Rear bearing cap for a stepper motor, 20,000 a year. Datum: the stator's rear face and the axis, y up.

- Stator: 42 mm square, bore 26; the rotor has 0.06 mm of air. Four M3 x 35 screws on a 31 mm square clamp it.
- Bearing 16 x 5, from 3 to 8 mm back: 19 N sideways, plus pushes rearward.
- Coil heads fill an octagon ring, 14.2 to 18.75 mm from the axis to its flats, 4.6 mm deep. Behind them lie a board, only at the top (x within ±12.5, y above 10, at least 14 mm from the axis), and an octagonal film with a round hole, 13.95 to 17.1 mm from the axis, which ends 8.2 mm deep. The board's 12.2 mm neck, its socket and a film tab leave through the top, 4.6 to 8.2 mm back.
- A turning 7.1 mm sleeve passes through. Its 9 mm shoulder, at 11.15, must stop after 0.15 mm.
- A housing with a 36 mm bore seats at 11.5; M2.5 screws at (±17.5, ±10.3).
- A sensor board seats at 14, radius 14.8: M2 screws at 45° and 225°, 2 mm dowels at 135° and 315°.
- A cable outlet on top: M2.5 at x ±11.5, 5 mm back.

With only 0.06 mm of air, the bearing must be true to the stator's bore. A 25.995 mm spigot and the 16.005 mm bearing seat are therefore turned in one chucking, their axes within a 0.02 mm zone. The seat's floor at 8 mm takes the push.

The rest is A380, die cast: the coil room, the top window and the bosses would cost much milling at 20,000 a year. The outside leans 1° and the core 2° so that both leave the die. The room is an octagon 8.5 mm deep round the bearing's boss. The window is about 13 mm wide at the board's neck.

At the rear, a 35.96 mm register centres the housing. Four posts, 2.5 mm high, carry the sensor board at 14 mm; two are tapped and two reamed 4 mm deep for the dowels. A recess 0.5 mm deep puts the stop face at 11.0, which gives the 0.15 mm. The tie screws' heads sink 0.7 mm. Lugs inside the room leave depth for 4.8 mm of thread, of which the housing's screws use 4.

The part in CadQuery (millimetres):

```python
"""Rear cap."""

import math
import cadquery as cq

FRAME = 42
HALF = FRAME / 2
SHEET = 0.5
STATOR_SHEETS = 38
FRONT_CAP = 10
STACK = STATOR_SHEETS * SHEET
REAR_CAP = 11.5
STACK_X = FRONT_CAP
REAR_CAP_X = STACK_X + STACK
CAP_CORNER, CAP_ROUND = 4, 1.5
EDGE = 0.4  # chamfer at the seams
LEAD_IN = 0.3
CAP_DRAFT = 1
CORE_DRAFT = 2
STOCK = 0.4  # on faces that are machined
ROOT = 0.8  # radius of inside corners
M2, M2_5, M3 = 2, 2.5, 3
CLEAR = {M2: 2.2, M2_5: 2.7, M3: 3.4}
PITCH = {M2: 0.4, M2_5: 0.45, M3: 0.5}
DOWEL_D = 2
DOWEL_DRILL = 1.8
HOLE_SQUARE = 31
SHAFT_HOLE = 7.5
POLES = 8
CROWN_H = 4.6
CUP_SHEETS = 14
CUP = CUP_SHEETS * SHEET
MAGNET = 2
ROTOR_X = STACK_X + (STACK - MAGNET) / 2 - CUP
ROTOR_END_X = ROTOR_X + 2 * CUP + MAGNET
BUSH = 4.5
BEARING_W = 5
REAR_BEARING_X = ROTOR_END_X + BUSH
COIL_ROOM = 19.15  # from the axis to the flats of the octagon
REAR_ROOM = 8.5
BOSS_D = 26.8
SPIGOT_D, SPIGOT_H = 25.995, 0.8
SPIGOT_RELIEF, SPIGOT_RELIEF_D = 0.2, 30
CONE_D, CONE_DEPTH = 23.5, 3.2
SEAT_D = 16.005
RING_RELIEF_D, RING_RELIEF = 12.6, 0.5
REAR_SEAT = REAR_BEARING_X + BEARING_W - REAR_CAP_X
STOP_D, STOP_DEPTH = 10.5, 0.5  # the face in the rear cap that ends the rotor's float
TIE_HEAD_D, TIE_SINK = 6.2, 0.7
MOTOR_WINDOW = 13
REGISTER_D, REGISTER_H, REGISTER_WALL = 36, 1.5, 1.6
REGISTER_PLAY = 0.04
HOUSING_SCREW_AT = (17.5, 10.3)
HOUSING_THREAD = 4.8
LUG_D, LUG_TOP = 4.8, CROWN_H + 0.3
POST_D, POST_H, POST_R, POST_ANGLE = 4.6, 2.5, 14.8, 45
POST_DOWEL = 4  # depth
LARGE_OUTLET_X = 42
LARGE_SCREW_AT = (8, 11.5)


def tan(degrees):
    return math.tan(math.radians(degrees))


def polar(r, degrees):
    return r * math.cos(math.radians(degrees)), r * math.sin(math.radians(degrees))


def mirrored(x, y):
    return [(x, y), (-x, y), (-x, -y), (x, -y)]


TIE_HOLES = mirrored(HOLE_SQUARE / 2, HOLE_SQUARE / 2)
HOUSING_SCREWS = mirrored(*HOUSING_SCREW_AT)
POSTS, DOWEL_POSTS = ([polar(POST_R, angle + turn) for turn in (0, 180)] for angle in (POST_ANGLE, -POST_ANGLE))
REAR_CAP_OUTLET_Z = LARGE_OUTLET_X - LARGE_SCREW_AT[0] - REAR_CAP_X
OUTLET_THREAD = 4.5


def cut_square(half, corner, radius, pad=0):
    """A square with cut and rounded corners; pad raises its top side."""
    side = half - corner
    points = [(half, side), (side - pad, half + pad), (pad - side, half + pad), (-half, side),
              (-half, -side), (-side, -half), (side, -half), (half, -side)]
    return cq.Sketch().polygon([*points, points[0]]).vertices().fillet(radius).reset()


def octagon(flats, radius):
    corner = flats / math.cos(math.pi / POLES)
    points = [polar(corner, (i + 0.5) * 360 / POLES) for i in range(POLES)]
    return cq.Sketch().polygon([*points, points[0]]).vertices().fillet(radius).reset()


def rectangle(length, width, at=(0, 0)):
    return cq.Sketch().push([at]).rect(length, width).reset()


def drafted(outline, z0, z1, angle, radius=0, bevel=0):
    """The outline at z0, narrowing toward z1, where its edge is rounded or chamfered."""
    block = cq.Workplane("XY").placeSketch(outline).extrude(z1 - z0, taper=angle)
    if radius:
        block = block.faces(">Z").edges().fillet(radius)
    if bevel:
        block = block.faces(">Z").edges().chamfer(bevel)
    return block.translate((0, 0, z0))


def turned(*profile):
    """A profile of (radius, z) or (radius, z, corner radius), revolved about z."""
    points = [p[:2] for p in profile]
    section = cq.Sketch().polygon([*points, points[0]]).reset()
    for r, z, radius in (p for p in profile if len(p) == 3):
        section = section.vertices(cq.selectors.NearestToPointSelector((r, z, 0))).fillet(radius).reset()
    return cq.Workplane("XZ").placeSketch(section).revolve(360, (0, 0, 0), (0, 1, 0))


def cone(d, z0, z1, angle):
    """A round of diameter d at z0 that narrows toward z1; a negative angle widens it."""
    return turned((0, z0), (d / 2, z0), (d / 2 - abs(z1 - z0) * tan(angle), z1), (0, z1))


def placed(body, points, z=0):
    """Copies of the body at the points, raised by z."""
    shape = body.translate((0, 0, z)).val()
    return cq.Workplane("XY").pushPoints(points).eachpoint(lambda loc: shape.moved(loc), True)


def blind_depth(d, depth):
    """To the tap drill's point, under a thread of that depth."""
    return depth + 1.6 * PITCH[d] + (d - PITCH[d]) / 2 * tan(20)


def blind_thread(d, depth):
    """A tapped hole down from z = 0."""
    core, tip = (d - PITCH[d]) / 2, -blind_depth(d, depth)
    return turned((0, 0), (d / 2, 0), (d / 2, -depth), (core, -depth), (core, tip + core * tan(20)), (0, tip))


def dowel_hole(depth):
    """Down from z = 0: reamed to that depth, and drilled on through the wall."""
    r, core, end = DOWEL_D / 2, DOWEL_DRILL / 2, -depth - 2.5
    return turned((0, 0), (r, 0), (r, -depth), (core, -depth), (core, end), (0, end))


def top_face(z):
    """Where the large outlet's two screws enter a housing."""
    return cq.Workplane("XZ", origin=(0, HALF, 0)).pushPoints([(x, z) for x in (LARGE_SCREW_AT[1], -LARGE_SCREW_AT[1])])


def cap_room(depth, seat, length):
    """What the core leaves in a cap: the room for the coil heads, the bearing's pocket, the shaft's hole."""
    tip, pocket = -SPIGOT_H - STOCK, SEAT_D / 2 - STOCK
    root = BOSS_D / 2 + (depth - tip) * tan(CORE_DRAFT)
    return (
        drafted(octagon(COIL_ROOM, 1.3), -STOCK, depth, CORE_DRAFT, ROOT)
        .cut(turned((0, tip), (BOSS_D / 2, tip), (root, depth, ROOT), (root + 2, depth), (root + 2, depth + 1), (0, depth + 1)))
        .union(turned((0, tip), (CONE_D / 2 - STOCK, tip), (pocket + 0.15, tip + CONE_DEPTH), (pocket - 0.1, seat - STOCK, ROOT),
                      (SHAFT_HOLE / 2 - 0.15, seat - STOCK), (SHAFT_HOLE / 2 - 0.35, length), (0, length)))
    )


def cap_cuts(seat, length):
    """What the lathe takes off a cap's inner side in one chucking: face, spigot, cone, bearing seat, shaft hole."""
    tip, mouth = -SPIGOT_H, CONE_DEPTH - SPIGOT_H
    return turned((0, -3), (FRAME, -3), (FRAME, 0), (SPIGOT_RELIEF_D / 2 + 2, 0), (SPIGOT_RELIEF_D / 2, SPIGOT_RELIEF), (SPIGOT_D / 2, SPIGOT_RELIEF),
                  (SPIGOT_D / 2, tip + LEAD_IN), (SPIGOT_D / 2 - LEAD_IN, tip), (CONE_D / 2, tip), (SEAT_D / 2, mouth), (SEAT_D / 2, seat),
                  (RING_RELIEF_D / 2, seat), (RING_RELIEF_D / 2, seat + RING_RELIEF), (SHAFT_HOLE / 2, seat + RING_RELIEF), (SHAFT_HOLE / 2, length + 1), (0, length + 1))


def rear_cap_form():
    face, ring = REAR_CAP + STOCK, REGISTER_D / 2 - REGISTER_WALL
    return (
        drafted(cut_square(HALF, CAP_CORNER, CAP_ROUND, STOCK), -STOCK, face, CAP_DRAFT, bevel=STOCK + EDGE)
        .union(cone(REGISTER_D + 2 * STOCK, face, REAR_CAP + REGISTER_H + STOCK, 3))
        .cut(cone(2 * ring, REAR_CAP, REAR_CAP + POST_H + 1, -5))
        .union(placed(cone(POST_D + 0.4, REAR_CAP, REAR_CAP + POST_H + STOCK, 4), POSTS + DOWEL_POSTS))
        .union(cone(BOSS_D, -SPIGOT_H - STOCK, 0, -CORE_DRAFT))
    )


def rear_cap_casting():
    room = (
        cap_room(REAR_ROOM, REAR_SEAT, REAR_CAP)
        .cut(placed(cone(LUG_D, LUG_TOP, REAR_ROOM + 1, -CORE_DRAFT), HOUSING_SCREWS))
        .union(drafted(rectangle(MOTOR_WINDOW + 0.4, 8, (0, HALF - 1)), -STOCK, REAR_ROOM, CORE_DRAFT, ROOT))
    )
    return rear_cap_form().cut(room)


r, ring, posts = (REGISTER_D - REGISTER_PLAY) / 2, REAR_CAP + REGISTER_H, REAR_CAP + POST_H
cap = rear_cap_casting().cut(cap_cuts(REAR_SEAT, REAR_CAP))
# Rear face, the register for the encoder housing, the posts for its board
cap = cap.cut(turned((r, REAR_CAP), (FRAME, REAR_CAP), (FRAME, posts + 1), (0, posts + 1), (0, posts), (r - 0.7, posts), (r - 0.7, ring + 0.4), (r, ring - LEAD_IN)))
cap = (
    cap.copyWorkplane(cq.Workplane("XY", origin=(0, 0, REAR_CAP)))
    .pushPoints([(0, 0)])
    .hole(STOP_D, STOP_DEPTH)
    .cut(cq.Workplane("XY", origin=(0, HALF + 1, 0)).box(FRAME, 2, FRAME))
    .pushPoints(TIE_HOLES)
    .cboreHole(CLEAR[M3], TIE_HEAD_D, TIE_SINK)
    .cut(placed(blind_thread(M2_5, HOUSING_THREAD), HOUSING_SCREWS, REAR_CAP))
    .cut(cq.Workplane("XY", origin=(0, 0, REAR_ROOM - 1)).pushPoints(POSTS).circle(M2 / 2).extrude(REAR_CAP))
    .cut(placed(dowel_hole(POST_DOWEL), DOWEL_POSTS, posts))
    .cut(top_face(REAR_CAP_OUTLET_Z).circle(M2_5 / 2).extrude(OUTLET_THREAD + 3))
)

result = cap
```
